This conductor takes the left phase of a fuse switch from its plug contact to the upper jaw of the left fuse: 125 A continuously, at about 3.5 A/mm² over most of its length. Sizes are from the board's face (depth), the unit's lower end (height) and its middle (sideways, to the left).

The plug contact is joined to the rear face, at depth 1.5, height 52.5 and 13.5 sideways; it is 12 mm high. The jaw stands on the front face, at depth 28.3, height 86.75 and 11.75 sideways; it is 8 mm high. A steel spring, 6 mm high and 10.8 mm wide inside at the jaw's seat, widening to 11.4 mm at the spring's back, is slipped on from above and reaches round jaw and conductor. Its two rear corners have an inside radius of 2.8 mm. Its back lies 4.75 mm behind the jaw's seat.

Moulded walls stand at 8.3 and 17.85 sideways. The handle's bearing blocks the way from depth 18 forward, between heights 56 and 70.3.

Indoor use, beside fuses that lose 9 W each. Yearly need: 40,000.

Between the two walls there is 9.55 mm, so the strip can be 9.2 mm wide. At 3 mm thick that would give 27.6 mm² and 4.5 A/mm². I make it 4 mm: 36.8 mm², 3.4 A/mm².

Contact and jaw lie 26.8 mm apart in depth, with the handle's bearing between them. The track therefore climbs along the rear wall, steps forward above the bearing with its lower face at 74.5 mm, and turns up again under the jaw. That is a Z with two right-angle bends. Their inside radius is 3.2 mm, 0.8 of the thickness, to suit hard strip.

The jaw's spring would strike the strip's outer edge. I trim 1.35 mm off there, which leaves 7.85 x 4 = 31.4 mm² over a short length. The upper end is free, so the spring slips on.

ETP copper conducts best for its price, and the track needs no spring. A progressive die suits 40,000 a year. Silver goes on after jaw and contact are welded.

The model, in OpenSCAD:

```openscad
// Supply track left. X is the depth from the board's face, Y the height and Z the way to the left from the unit's middle.

$fn = 96;

WIDTH = 49.5;
HEIGHT = 174.5;
HALF = WIDTH / 2;
WALL = 1.5;
FUSE_X = 11.75;
LOWER_Z = 54;
LOWER_BLADE = 38.3;
UPPER_BLADE = 24;
CLIPS_APART = 57.5;
RIM_D = 56.5;
SIDE_T = 4;
SIDE_R = 3.2;
JAW_W = 8;
JAW_DROP = 10;
PAD = 10;
MID = UPPER_BLADE - JAW_DROP;
HIGH = LOWER_BLADE - JAW_DROP;
JAW_OUT = (CLIPS_APART + JAW_W) / 2;
CLIP_W = 6;
PLUG_W = 12;
CHANNEL = [8.5, 17.7];
BOARD_Z = 94.5;
BAR_CENTRES = 42;

JAW_END = JAW_OUT + JAW_W / 2;
CLIP_IN = JAW_OUT - CLIP_W / 2 - 0.1;
WEB_Z = 76.5;
SIDE_LOW = WALL + SIDE_T / 2;
SIDE_HIGH = HIGH - SIDE_T / 2;
SIDE_START = BOARD_Z - BAR_CENTRES - PLUG_W / 2;
SIDE_END = LOWER_Z + JAW_END;
BEND_R = SIDE_R + SIDE_T / 2;  // radius of the centre line

function arc(centre, r, from, to, steps = $fn / 4) =
    [for (i = [0:steps])
        let (a = from + (to - from) * i / steps)
        centre + r * [cos(a), sin(a)]];

function reversed(points) = [for (i = [len(points) - 1:-1:0]) points[i]];

// One skin of the strip, at a distance to the left of its centre line.
function skin(left) = concat(
    [[SIDE_LOW - left, SIDE_START]],
    arc([SIDE_LOW + BEND_R, WEB_Z - BEND_R], BEND_R + left, 180, 90),
    arc([SIDE_HIGH - BEND_R, WEB_Z + BEND_R], BEND_R - left, -90, 0),
    [[SIDE_HIGH - left, SIDE_END]]
);

// A bent strip with its centre line in XY and its width along Z.
module strip(w0, w1) {
    translate([0, 0, w0])
        linear_extrude(w1 - w0)
            polygon(concat(skin(SIDE_T / 2), reversed(skin(-SIDE_T / 2))));
}

module notch(d0, d1, z0, z1, w0, w1) {
    translate([d0, z0, w0])
        cube([d1 - d0, z1 - z0, w1 - w0]);
}

difference() {
    strip(CHANNEL[0], CHANNEL[1]);
    notch(MID, RIM_D, LOWER_Z + CLIP_IN, HEIGHT, FUSE_X + PAD / 2 - 0.4, HALF);
}
```
